- The point where a lift chain takes hold of a film carriage. It sits on the front edge of a 10 mm thick steel pawl, which rocks by 10 degrees, and stays there for good.
- The chain has an 08B-1 link with K2 attachment: a flat platform 36.4 mm across the chain and 23.2 along it, 1.6 thick. Its four holes for M4 are 25.4 mm apart across and 12.7 along.
- The platform's middle, the pawl's middle plane and the chain's centre line are in line. This is the datum.
- The chain's pull runs parallel to the platform, 8.9 mm in front of it: 785 N in work, 1800 N at the motor's peak.
- Nearest part at the side: the lift gear motor's housing, 22 mm from the datum. The anchor passes it at the bottom of the carriage's travel, with up to 0.3 mm of side play in the carriage's guides and 0.5 mm in the pawl.
- The link must come off when the chain is renewed.
- One per machine, 300 machines a year.

The pawl's edge is only 10 mm wide, and the link's holes are 25.4 mm apart, so a cross plate has to spread the pull. It measures 38 x 26 mm, just over the platform's size, and leaves 3 mm to the gear motor's housing, of which side play takes 0.8 mm at most. The plate must not grow wider.

The pull acts 8.9 mm in front, so at 1800 N it also tips the link with 16 N m. Over the 12.7 mm between the screw rows, that puts about 630 N on each of two M4 screws, besides 450 N of shear each.

I make the plate 8 mm thick, which gives those threads two diameters of hold without nuts behind, which would be hard to reach beside the pawl. The screws sit 7.7 mm out from the pawl's side; bending there is about 35 MPa, so S235 will do, and it welds to the pawl. The blank is cut flat by laser and its four holes are tapped.

The part in CadQuery (millimetres):

```python
"""Chain anchor. A plate across the pawl's front edge; the chain's attachment link is screwed to it."""

import cadquery as cq

LINK_HOLES = (25.4, 12.7)
TROLLEY_T = 8
CHAIN_ANCHOR = (38, 26)

result = (
    cq.Workplane("XY")
    .rect(*CHAIN_ANCHOR)
    .rarray(*LINK_HOLES, 2, 2)
    .circle(2)
    .extrude(TROLLEY_T)
)
```
